A motor's power lead leaves through a small cover on a flat of its frame, and the joint has to stand water jets. Design the seal. The origin is midway between the cover's two screws, x forward along the motor.

- Cover rim: x = -19.6 to 12.4, 35 mm wide. Its walls are 2 mm thick; the rear one is 4.3 mm. Behind the front wall, a rubber bush's lip takes another 1.4 mm.
- Stops 4.8 mm across, round the screws at y = ±13.3, hold the cover 0.9 mm off the frame.
- The frame ends at x = -17.3; behind that there is no sealing face.
- Kept open: a lead clamp on the cover that stands on the frame, up to x = 8.8 and 12 mm wide; an earth screw's washer, 7 mm across, at (-11.3, 10.2); and a cable slot, x = -9.3 to -2.3, 15 mm wide.
- The frame runs hot.
- One per motor, 100,000 a year.

A flat joint with a fixed gap suits a plain sheet. Silicone stands the frame's heat, and a steel-rule die cuts the whole outline in one stroke. At 1.2 mm thick, the sheet is squeezed by 0.3 mm, or 25%, when the cover lands on its stops.

The outline follows the cover's rim, 32 x 35 mm. One window, 24 x 29 mm, leaves clamp, slot and earth screw free. It runs from x = -15 to 9, so it clears the clamp by 0.2 mm.

The side strips are 3 mm wide, 1 mm more than the cover's walls. The front strip is 3.4 mm, to lie under both the wall and the bush's lip. The rear strip is 4.6 mm, but only 2.3 mm of it has frame beneath.

Round each stop the sheet keeps a ring 1.5 mm wide, bulging into the window, so water that follows a screw down meets rubber on every side.

CAD program (build123d, mm):

```python
"""Power gasket."""

from build123d import *

POWER_BACK = -19.6
POWER_FRONT = 12.4
POWER_W = 35
POWER_GASKET_T = 1.2
POWER_SCREW_AT = 13.3
POWER_EDGE_R = 0.5
POWER_WALL = 2
POWER_COLLAR_D = 4.8
GROMMET_IN = 1.4
GASKET_LAND = 3
POWER_HEEL = 4.3
POWER_SCREWS = [(0, POWER_SCREW_AT), (0, -POWER_SCREW_AT)]

with BuildPart() as gasket:
    with BuildSketch():
        with Locations(((POWER_FRONT + POWER_BACK) / 2, 0)):
            RectangleRounded(POWER_FRONT - POWER_BACK, POWER_W, POWER_EDGE_R)
        with Locations((POWER_BACK + POWER_HEEL + 0.3, 0)):
            RectangleRounded(POWER_FRONT - POWER_WALL - GROMMET_IN - POWER_BACK - POWER_HEEL - 0.3, POWER_W - 2 * GASKET_LAND, 2, align=(Align.MIN, Align.CENTER), mode=Mode.SUBTRACT)
        with Locations(*POWER_SCREWS):
            Circle(POWER_COLLAR_D / 2 + 1.5)
            Circle(POWER_COLLAR_D / 2, mode=Mode.SUBTRACT)
    extrude(amount=POWER_GASKET_T)

result = gasket.part
```
